One holder a year is needed for a camera housing at the front of an underwater frame. Datum: midway between two level pipes, in the plane of their axes.

- Pipes: 26.7 mm in diameter, axes 52.5 mm above and below. They are sealed; no holes. The frame is cemented together round the holder.
- Fittings 32.6 mm in diameter cover both pipes from 26.5 mm either side of the middle; some start at 25.5 mm.
- Housing: 74 mm in diameter, level, pointing forward. Its gripping length runs from 8 mm ahead of the datum to 30 mm behind it.
- The housing (under 0.3 kg) must slide out forward for service, freed with a screwdriver or key from above.
- Seen from the front, two ties 1 mm thick with 4 mm heads pass round the upper pipe, 16 mm to the right and 24 mm to the left of the middle.
- Pool water.

The holder can't be screwed to the pipes, so it is trapped between them. Its feet are hollowed to the pipes' radius, which locks them fore and aft. They are 50 mm wide, which leaves at least 0.5 mm to the fittings on each side.

The grip is a slit collar, 38 mm long with a 74.2 mm bore. One M3 bolt closes its 2 mm gap. Powder-printed PA12 bends shut without cracking, and the shape needs no supports.

The ring's wall is 3.4 mm. Only 78.3 mm is free between the pipes, so they cut into it and leave 2 mm at top and bottom. That is enough for a housing of 3 N.

The bolt stands upright, 43.5 mm to the side and 24 mm behind the pipes' plane. There a key reaches it from above, behind the fittings. A hexagonal pocket holds the nut. Two grooves by the upper pipe clear the ties.

CAD program (CadQuery, mm):

```python
"""Camera clamp. A slit collar whose feet are shut in between the two pipes and their fittings. The origin is the brief's datum;
z runs forward, y up and x to the right as seen from the front.
With its bolt eased, the housing slides out forward."""

import math
import cadquery as cq

PIPE_D = 26.7
SOCKET_DEPTH = 19.5  # the clamp's feet leave room for sockets up to 20.5 deep
TEE_STOP = 14
HEIGHT = 105
POST_X = 60
PIPE_R = PIPE_D / 2
TEE_MOUTH_X = POST_X - TEE_STOP - SOCKET_DEPTH
LIGHT_TIE_THICK, LIGHT_TIE_HEAD = 1, 4
M3_CLEAR = 3.4
FLANGE_D = 74
FLANGE_SOCKET = 26
FLANGE_BODY = 12
CLAMP_W, CLAMP_BORE, CLAMP_RING, CLAMP_FOOT = FLANGE_SOCKET + FLANGE_BODY, FLANGE_D + 0.2, 3.4, 16
CLAMP_GAP, CLAMP_EAR, EAR_W, CLAMP_BOLT_X, NUT_POCKET = 2, 8, 12, 43.5, (5.7, 3.5)
CLAMP_BOLT_Z = CLAMP_FOOT / 2 - CLAMP_W + EAR_W / 2  # behind the fittings, where a driver reaches it from above
LARGE_FLOAT_X = 16
SMALL_FLOAT_X = 24

front, ear = CLAMP_FOOT / 2, CLAMP_GAP / 2 + CLAMP_EAR
back = HEIGHT / 2 - math.sqrt(PIPE_R ** 2 - (front - 1) ** 2)

collar = cq.Workplane("XY", origin=(0, 0, front)).circle(CLAMP_BORE / 2 + CLAMP_RING).extrude(-CLAMP_W)
feet = cq.Workplane("XY").box(2 * (TEE_MOUTH_X - 1.5), 2 * back, 2 * front).edges("|Z").fillet(1)
ears = (
    cq.Workplane("XY", origin=(-CLAMP_BOLT_X + 2.5, 0, CLAMP_BOLT_Z))
    .box(15, 2 * ear, EAR_W)
    .edges("|Z")
    .fillet(1)
)
bore = cq.Workplane("XY").circle(CLAMP_BORE / 2).extrude(CLAMP_W, both=True)
part = (
    collar.union(feet)
    .union(ears)
    .cut(bore)
    .edges("%CIRCLE")
    .filter(lambda edge: math.isclose(edge.radius(), CLAMP_BORE / 2))
    .chamfer(0.5)
)

slit = cq.Workplane("XY", origin=(-CLAMP_BOLT_X, 0, CLAMP_BOLT_Z)).box(CLAMP_BOLT_X, CLAMP_GAP, 2 * CLAMP_W)
bolt = cq.Workplane("XZ", origin=(-CLAMP_BOLT_X, 0, CLAMP_BOLT_Z)).circle(M3_CLEAR / 2).extrude(ear, both=True)
nut = (  # pocket that holds the nut
    cq.Workplane("XZ", origin=(-CLAMP_BOLT_X, -ear, CLAMP_BOLT_Z))
    .polygon(6, NUT_POCKET[0], circumscribed=True)
    .extrude(-NUT_POCKET[1])
)
pipes = (
    cq.Workplane("YZ")
    .pushPoints([(-HEIGHT / 2, 0), (HEIGHT / 2, 0)])
    .circle(PIPE_R)
    .extrude(POST_X, both=True)
)
part = part.cut(slit).cut(bolt).cut(nut).cut(pipes)

for x in (LARGE_FLOAT_X, -SMALL_FLOAT_X):  # ways for the two ties on the upper pipe
    way = (
        cq.Workplane("YZ", origin=(x, HEIGHT / 2, 0))
        .circle(PIPE_R + LIGHT_TIE_THICK + 0.6)
        .extrude((LIGHT_TIE_HEAD + 1) / 2, both=True)
    )
    part = part.cut(way)

result = part
```
